A safety laser scanner of 0.8 kg and 80 mm square sits in a corner of a warehouse robot, turned 45° to the walls, and needs a stiff seat that keeps its scanning plane level. From the scanner's axis and underside as datum, it has four M5 threads at the corners of a 56 mm square; the frame's cross wall is 150 mm behind the axis, with M6 threads 62 and 94 mm inboard and 22 mm up; a breaker fills the space beyond 110 mm inboard, a stop switch with its plugs stands from 62 to 92 mm behind the axis and outward from 5 mm inboard, and the cover's inner faces lie 58 mm ahead and outboard. The robot crosses 5 mm floor joints, two opposite corners are fitted alike, and 200 are needed a year.

The scanner hangs 150 mm in front of its wall, so I make a shelf with one upturned flange, cut and bent from 5 mm mild steel. The scanner's weight gives only 8 N × 0.15 m = 1.2 N m, and the shelf's own 6 N, 0.1 m out, add 0.6 N m. On a section 70 mm wide, with W = 70 × 5² / 6 = 292 mm³, these 1.8 N m make 6 MPa, and ten times as much at a floor joint is still low. The thickness is there for stiffness, because a sagging shelf tilts the scanning plane.

The shelf leaves the wall 70 mm wide, 5 mm clear of the breaker. It then turns outward along the diagonal, so its edges run square with the scanner and pass inboard of the stop switch. Its outer corners are rounded 10 mm and stay inside the cover.

The flange stands up against the wall and ends 35 mm above the scanner's underside. It has two 6.6 mm holes for the wall's threads. Four 5.5 mm holes let the scanner be screwed on from below, on the bench. Turned half round, the same piece fits the opposite corner.

The part in build123d (millimetres):

```python
"""Scanner plate."""

from functools import cache
from build123d import *

SIDES = (-1, 1)
RIGHT = (1, 0, 0)
FRONT = (0, -1, 0)
HANGING = (Align.CENTER, Align.CENTER, Align.MAX)


def four(x, y):
    return [(sx * x, sy * y) for sy in SIDES for sx in SIDES]


CLEAR = {3: 3.4, 4: 4.5, 5: 5.5, 6: 6.6, 8: 9.0, 12: 13.0}
WALL_T = 5
BULKHEAD_Y = 205
SCANNER_X = 240
SCANNER_Y = -360
SCANNER_Z = 150
SCANNER_HOLES = four(28, 28)
SHELF_X, SHELF_REACH, SHELF_TOP, SHELF_SCREWS = (135, 205), 55, 185, [(146, 172), (178, 172)]  # the shelf's sides at the wall, its reach beyond the scanner's axis, the flange's top and the wall's screws; heights from the floor


def level(z):
    return Plane.XY.offset(z)


def face(origin, normal, x_dir=None):
    return Plane(origin=origin, x_dir=x_dir or ((0, 1, 0) if abs(normal[0]) > 0.9 else (1, 0, 0)), z_dir=normal)


def holes(plane, points, d, depth):
    with Locations(plane), Locations(*points):
        Cylinder(d / 2, depth, align=HANGING, mode=Mode.SUBTRACT)


def bent_section(plane, points, t):
    """Section of sheet along its middle line, bent at an inside radius of one thickness."""
    with BuildSketch(plane) as sketch:
        with BuildLine():
            FilletPolyline(*points, radius=1.5 * t)
        trace(line_width=t)
    return sketch.sketch


def spun(x, y, z, angle):
    return Location((x, y, z), (0, 0, angle))


SCANNERS = [spun(SCANNER_X, SCANNER_Y, 0, -45), spun(-SCANNER_X, -SCANNER_Y, 0, 135)]


def in_plan(places, points):
    return [tuple((place * Pos(*p)).position)[:2] for place in places for p in points]


SHELF_FACE = face((0, -BULKHEAD_Y - 2 * WALL_T, WALL_T - SCANNER_Z), FRONT)


@cache
def make_scanner_plate():
    """Lies as in the robot's front right corner, with the front toward -y. x and y count from the robot's middle, so the scanner's axis is at (240, -360);
    z counts from the shelf's underside, 5 below the scanner's."""
    (left, right), m, root = SHELF_X, WALL_T / 2, -BULKHEAD_Y - WALL_T
    bend_end, tip = root - 2 * WALL_T, (SCANNER_X, SCANNER_Y - SHELF_REACH)
    side = (SCANNER_X + SHELF_REACH, SCANNER_Y)
    with BuildPart() as part:
        with BuildSketch() as outline:
            Polygon((right, bend_end), (left, bend_end), (left, tip[1] + tip[0] - left), tip, side, (right, side[1] + side[0] - right), align=None)
            fillet([v for v in outline.vertices() if v.Y < bend_end - 1], 10)
        extrude(amount=WALL_T)
        flange = [(root - 3 * WALL_T, m), (root - m, m), (root - m, SHELF_TOP - SCANNER_Z + WALL_T)]
        extrude(bent_section(Plane.YZ.offset(left), flange, WALL_T), right - left, dir=RIGHT)
        holes(level(WALL_T), in_plan(SCANNERS[:1], SCANNER_HOLES), CLEAR[5], WALL_T)
        holes(SHELF_FACE, SHELF_SCREWS, CLEAR[6], WALL_T)
    return part.part


result = make_scanner_plate()
```
